Datum: floor point midway between a toy quadcopter's four rotors; x left, y to the tail, z up, rotors flat.

- Carries and guards both rear rotors; turns by hand to 0, 45 and 90 degrees about an x axis at y 12, z 20.
- Frame: half-round 4.0 mm seats at |x| 4.9 to 6.3; 90 degree stop faces at y 14.3, |x| 3.9 to 4.9, up to z 18.8.
- Cover: flat underside at z 20, y 6.2 to 10, |x| up to 4.6; stop for 0. Behind it, a half-round 4.0 mm tunnel of the same width holds the axle down in the seats.
- Sprung tooth from below: 6 wide, tip 0.4 wide and 2.3 from the axis, flanks 18 degrees (front) and 46 (rear).
- Canopy openings at y 12: 4.8 wide, top z 22.3.
- Motors: 6.0 x 15 cans on x ±27, y 27, undersides z 2.2; two 0.5 mm leads each, led to the hinge.
- Propellers: 30 mm, tips z 19 to 21; 0.18 N each.
- Falls are common; every gram costs flight time.
- 100,000 a year.

Two guarded motors and an axle in one light, tough piece suit moulded polypropylene. Each ring is 32 mm inside, which leaves 1.1 mm round the blades, with a 0.75 mm wall on one arm and two struts.

The axle has 3.8 mm journals for the 4.0 mm seats. Between them sits a quadrant of 3.1 mm radius, so the tooth engages 0.8 mm deep at 45 degrees, about 0.5 mm at 0 and 0.7 mm at 90. Its three notches match the tooth's flanks. The end ones lie 2 degrees beyond the stops, so the tooth presses the carrier against them.

Two cheeks beside the quadrant do two jobs. Their outer faces, at |x| 4.7, leave about 0.2 mm of end play a side. Their upper faces meet the cover at 0 degrees, and their lower faces meet the frame at 90.

Three crush ribs grip each can, since the drafted bore itself is slightly wider than the can. The leads leave by a window in the pod and run in a channel under the arm, behind a small finger.

The part in CadQuery (millimetres):

```python
"""Rear carrier."""

import math
import cadquery as cq

ROTOR_XY = 27
WALL = 0.8
DRAFT, LEAST_DRAFT, SHUT_OFF = 1, 0.6, 3  # degrees; the last where the mould's halves shut on each other
HINGE_Y, HINGE_Z = 12, 20
TILT_STEP = 45
RING_BORE, RING_WALL, LIP_R = 16, 0.75, 18
RING_Z, LIP_Z, RING_TOP = 16, 21.45, 22.2
INLET_R = 1.2
NOTCH_Z = 21.6
ARM_NOTCH_W, GUSSET_Y = 4.6, 1.62
STRUT_D, STRUT_ANGLE = 1.4, 120
STRUT_FROM, STRUT_TO = (3.4, 12.7), (16.3, 16.75)  # radius, height
STRUT_ROOT_D, STRUT_ROOT_L = 2.6, 1.6  # the flare at the pod
POD_R, POD_TOP, POD_FOOT_R = 3.9, 16.4, 2.4
POD_GRIP = 0.22  # interference of three parallel crush ribs in the drafted bore
POD_WINDOW_W, POD_WINDOW_Z = 2.4, 9
POD_WINDOWS = [(0, 1.4), (STRUT_ANGLE, 2.7), (-STRUT_ANGLE, 2.7)]  # angle from the arm, inner radius; the leads leave by the first
INNER_ARM = [(2.6, 0, 0, 2, 11, 14.2, 0.9, 0), (12.5, 0, 0, 2, 12.7, 15.7, 0.9, 0), (15, 0, 0, 2, 13.2, 16.7, 0.6, 0), (16.6, 0, 0, 2, 13.8, 18.2, 0.6, 0)]
REAR_ELBOW = [(16.25, 0, 0, 2.1, 13.7, 19.2, 1.6, 0.3), (17.9, 0, 0, 2.1, 15.1, 20.3, 1.6, 0.35), (19.6, -0.1, -8, 2.1, 16.6, 21.25, 1.65, 0.6), (21.2, -0.5, -25, 2.05, 17.6, 21.85, 1.75, 1.2)]
REAR_RUN = (2.05, 17.95, 22.05, 1.9, 1.9)  # where the arm runs across the body, 12 behind its middle
RUN_X, REAR_RUN_END = 9.9, 6.6
GROOVE = [(0.95, 18.3), (0.85, 18.1), (0.7, 17.6), (0.65, 17.2)]  # half width and roof of the lead channel, which runs out in the elbow and leaves the arm's root solid
ARM_WINDOW_FROM, ARM_WINDOW_TO, ARM_WINDOW_W = 12.6, 15.7, 1.9
ARM_WALL = 1
KEEPER_AT, KEEPER_W, KEEPER_Z, KEEPER_TOP, KEEPER_GAP = 14, 1.4, 13.3, 14.1, 0.65  # a finger across the channel; the leads are laid in past its tip
MOTOR_D = 6
MOTOR_Z = 2.2
JOURNAL_D = 3.8
INDEX_R, INDEX_ROOT_R, INDEX_W = 3.1, 2.1, 3.5
INDEX_LEAD = 2  # degrees by which the end notches lie beyond their stops, so that the tooth wedges the cheeks against them
CHEEK_R = 4.2
CHEEK_X = 4.7
CHEEK_T = 2.3
TOOTH_R = 2.3
TOOTH_TIP = 0.4
TOOTH_FRONT, TOOTH_REAR = 18, 46  # degrees; the front flank bears thrust and landings, and cams out before the arms yield


def lean(height, degrees=DRAFT):
    return height * math.tan(math.radians(degrees))


def outline(points, rounds=None):
    """A closed outline; rounds gives a radius to corners by their number."""
    sketch = cq.Sketch().polygon([*points, points[0]])
    for corner, radius in (rounds or {}).items():
        nearest = cq.selectors.NearestToPointSelector((*points[corner], 0))
        sketch = sketch.vertices(nearest).fillet(radius).reset()
    return sketch


def loft(sections, ruled=False):
    wires = [section.faces().val().outerWire() for section in sections]
    return cq.Workplane(obj=cq.Solid.makeLoft(wires, ruled))


def rib(x0, x1, y0, y1, z0, z1, draft=DRAFT):
    """A drafted block that is x0 to x1 by y0 to y1 at z0 and narrows toward z1."""
    dz = lean(z1 - z0, draft)
    return (
        cq.Workplane(origin=((x0 + x1) / 2, (y0 + y1) / 2, z0))
        .rect(x1 - x0, y1 - y0)
        .workplane(offset=z1 - z0)
        .rect(x1 - x0 - 2 * dz, y1 - y0 - 2 * dz)
        .loft(ruled=True)
    )


def crush_rib(levels):
    """An upright V rib that points to -x; levels are the x of its edge and the height."""
    return loft(
        [outline([(x, 0), (x + 0.45, -0.45), (x + 0.45, 0.45)]).moved(cq.Location(cq.Vector(0, 0, z))) for x, z in levels],
        ruled=True,
    )


def arm_plane(row):
    along, across, heading = row[:3]
    turn = math.radians(heading)
    return cq.Plane(origin=(along, across, 0), xDir=(-math.sin(turn), math.cos(turn), 0), normal=(math.cos(turn), math.sin(turn), 0))


def arm_profile(half, bottom, top, upper, lower):
    roof = half - lean(top - bottom)
    rounds = {corner: radius for corner, radius in enumerate((lower, lower, upper, upper)) if radius}
    return outline([(-half, bottom), (half, bottom), (roof, top), (-roof, top)], rounds)


def arm_section(row):
    return arm_profile(*row[3:]).moved(cq.Location(arm_plane(row)))


def channel_section(row, half, roof):
    return arm_section((*row[:3], half, row[4] - 1, roof, min(max(row[6] - WALL, 0.3), 0.7 * half), 0))


def arm_window():
    return rib(ARM_WINDOW_FROM, ARM_WINDOW_TO, -ARM_WINDOW_W / 2, ARM_WINDOW_W / 2, KEEPER_TOP, RING_Z + 2.5, -SHUT_OFF)


def pod_window(angle, inner):
    grow = lean(POD_WINDOW_Z + 1, SHUT_OFF)
    window = rib(inner - grow, POD_R + 1, -POD_WINDOW_W / 2 - grow, POD_WINDOW_W / 2 + grow, -1, POD_WINDOW_Z, SHUT_OFF)
    return window.rotate((0, 0, 0), (0, 0, 1), angle)


def outer_arm():
    """Rows of the arm from the ring round the elbow, to where it runs across the body."""
    aside, inward = ROTOR_XY - HINGE_Y, ROTOR_XY - RUN_X
    run = ((inward + aside) / math.sqrt(2), (aside - inward) / math.sqrt(2), -45, *REAR_RUN)
    return [*REAR_ELBOW, run]


def guard():
    """One guard ring with its pod, struts and arm, about the rotor's axis."""
    outer_r, flare = RING_BORE + RING_WALL, lean(RING_TOP - RING_Z)
    seat_r, crest_r = MOTOR_D / 2 + 0.01, (MOTOR_D - POD_GRIP) / 2
    mouth_r = seat_r + lean(POD_TOP - MOTOR_Z, LEAST_DRAFT)
    arm = outer_arm()

    # Ring with a flared inlet
    ring = outline(
        [(RING_BORE, RING_Z), (outer_r, RING_Z), (outer_r + flare, LIP_Z), (LIP_R, LIP_Z), (LIP_R - 0.05, RING_TOP), (RING_BORE + flare, RING_TOP)],
        {2: 0.45, 4: 0.3, 5: INLET_R},
    )
    part = cq.Workplane("XZ").placeSketch(ring).revolve()

    # The lip stops over the arm, where the wall is thickened
    notch = outline([(RING_BORE + 0.5, RING_Z + 1), (LIP_R + 1, RING_Z + 1), (LIP_R + 1, RING_TOP + 1), (RING_BORE - 1, RING_TOP + 1),
                     (RING_BORE - 1, NOTCH_Z), (RING_BORE + 0.5, NOTCH_Z)])
    wall = outline([(RING_BORE + 0.3, RING_Z), (outer_r + 0.25, RING_Z), (outer_r + 0.15, NOTCH_Z), (RING_BORE + 0.3, NOTCH_Z)])
    notch_side = (0, ARM_NOTCH_W / 2, 0)
    part = part.cut(cq.Workplane("XZ", origin=notch_side).placeSketch(notch).extrude(ARM_NOTCH_W))
    part = part.union(cq.Workplane("XZ", origin=notch_side).placeSketch(wall).extrude(ARM_NOTCH_W))

    # Arm, with a gusset on each side where it meets the ring
    part = part.union(loft([arm_section(row) for row in INNER_ARM], ruled=True))
    part = part.union(loft([arm_section(row) for row in arm]))
    part = part.union(cq.Workplane(arm_plane(arm[-1])).placeSketch(arm_profile(*REAR_RUN)).extrude(RUN_X - REAR_RUN_END))
    gusset = outline([(RING_BORE + 0.15, RING_Z + 0.1), (LIP_R - 0.3, RING_Z + 0.1), (LIP_R - 0.4, RING_TOP), (RING_BORE + 0.15, RING_TOP)], {2: 0.3, 3: 0.9})
    for side in (1, -1):
        part = part.union(
            cq.Workplane("XZ", origin=(0, side * GUSSET_Y + 0.45, 0))
            .placeSketch(gusset)
            .extrude(2 * 0.45)
            .rotate((0, 0, 0), (1, 0, 0), -side * DRAFT)
        )

    # Lead channel, open below, with a keeper under a window
    alongs = (POD_R - 0.8, *(row[0] for row in INNER_ARM[1:-1]), RING_BORE + 0.3)
    part = part.cut(loft([channel_section((along, *row[1:]), row[3] - ARM_WALL, row[5] - WALL) for along, row in zip(alongs, INNER_ARM)], ruled=True))
    part = part.cut(loft([channel_section(row, *groove) for row, groove in zip([(RING_BORE - 0.5, *arm[0][1:]), *arm[1:]], GROOVE)]))
    part = part.union(rib(KEEPER_AT - KEEPER_W / 2, KEEPER_AT + KEEPER_W / 2, -1.6, ARM_WINDOW_W / 2 - KEEPER_GAP, KEEPER_Z, KEEPER_TOP + 0.2))
    part = part.cut(arm_window())

    # Pod and struts
    pod = outline([(0, 0), (POD_R - 0.14, 0), (POD_R, STRUT_FROM[1]), (POD_R - 0.04, POD_TOP), (0, POD_TOP)], {1: POD_FOOT_R})
    part = part.union(cq.Workplane("XZ").placeSketch(pod).revolve())
    start, end = (cq.Vector(r, 0, z) for r, z in (STRUT_FROM, STRUT_TO))
    span = end - start
    along = cq.Plane(origin=start, xDir=(-span.z, 0, span.x), normal=span)
    strut = cq.Workplane(along).circle(STRUT_D / 2).extrude(span.Length)
    root = cq.Solid.makeCone(STRUT_ROOT_D / 2, STRUT_D / 2 - 0.05, STRUT_ROOT_L).moved(cq.Location(along))
    for angle in (STRUT_ANGLE, -STRUT_ANGLE):
        part = part.union(strut.rotate((0, 0, 0), (0, 0, 1), angle))
        part = part.union(cq.Workplane(obj=root).rotate((0, 0, 0), (0, 0, 1), angle))

    # Motor seat with a lead-in, a ledge and crush ribs; windows for the leads
    seat = outline([(0, 0.9), (1.3, 0.9), (seat_r - 0.55, MOTOR_Z), (seat_r, MOTOR_Z), (mouth_r, POD_TOP - 0.3), (mouth_r + 0.1, POD_TOP), (0, POD_TOP)])
    part = part.cut(cq.Workplane("XZ").placeSketch(seat).revolve())
    ridge = crush_rib([(crest_r, MOTOR_Z - 0.1), (crest_r, POD_TOP - 3.2), (mouth_r + 0.05, POD_TOP - 1.4)])
    for angle, _ in POD_WINDOWS:
        part = part.union(ridge.rotate((0, 0, 0), (0, 0, 1), angle + 180))
    for window in POD_WINDOWS:
        part = part.cut(pod_window(*window))
    return part


def wedge(inner, outer):
    """The lock's tooth as it sits under the axle, between two distances from the axle's centre."""
    def flanks(r):
        return [(-TOOTH_TIP / 2 - lean(r - TOOTH_R, TOOTH_FRONT), -r), (TOOTH_TIP / 2 + lean(r - TOOTH_R, TOOTH_REAR), -r)]
    return [*flanks(outer), *reversed(flanks(inner))]


def make_rear_carrier():
    axle = (0, HINGE_Y, HINGE_Z)

    # Index: a quadrant with three notches, whose shallow flanks let it leave the mould
    quadrant = cq.Workplane("YZ", origin=axle).moveTo(-INDEX_R / 2, -0.1 - INDEX_R / 2).rect(INDEX_R, INDEX_R).extrude(INDEX_W)
    index = cq.Workplane("YZ", origin=axle).circle(INDEX_R).extrude(INDEX_W).intersect(quadrant)
    notch = cq.Workplane("YZ", origin=axle).polyline(wedge(INDEX_ROOT_R, INDEX_R + 0.5)).close().extrude(INDEX_W)
    for angle in (INDEX_LEAD, -TILT_STEP, -2 * TILT_STEP - INDEX_LEAD):
        index = index.cut(notch.rotate(axle, (1, HINGE_Y, HINGE_Z), angle))

    # Cheek, which sets the end play and stops on the cap at 0 and on the frame at 90 degrees
    cheek_at = (INDEX_W, HINGE_Y, HINGE_Z)
    sector = cq.Workplane("YZ", origin=cheek_at).moveTo(-(CHEEK_R + 1) / 2, -CHEEK_T / 2).rect(CHEEK_R + 1, CHEEK_T).extrude(CHEEK_X - INDEX_W)
    cheek = cq.Workplane("YZ", origin=cheek_at).circle(CHEEK_R).extrude(CHEEK_X - INDEX_W).intersect(sector)

    journal = cq.Workplane("YZ", origin=axle).circle(JOURNAL_D / 2).extrude(REAR_RUN_END + 0.3)
    rear_left = guard().rotate((0, 0, 0), (0, 0, 1), 225).translate((ROTOR_XY, ROTOR_XY, 0))
    return index.union(cheek).union(journal).union(rear_left).mirror("YZ", union=True)


result = make_rear_carrier()
```
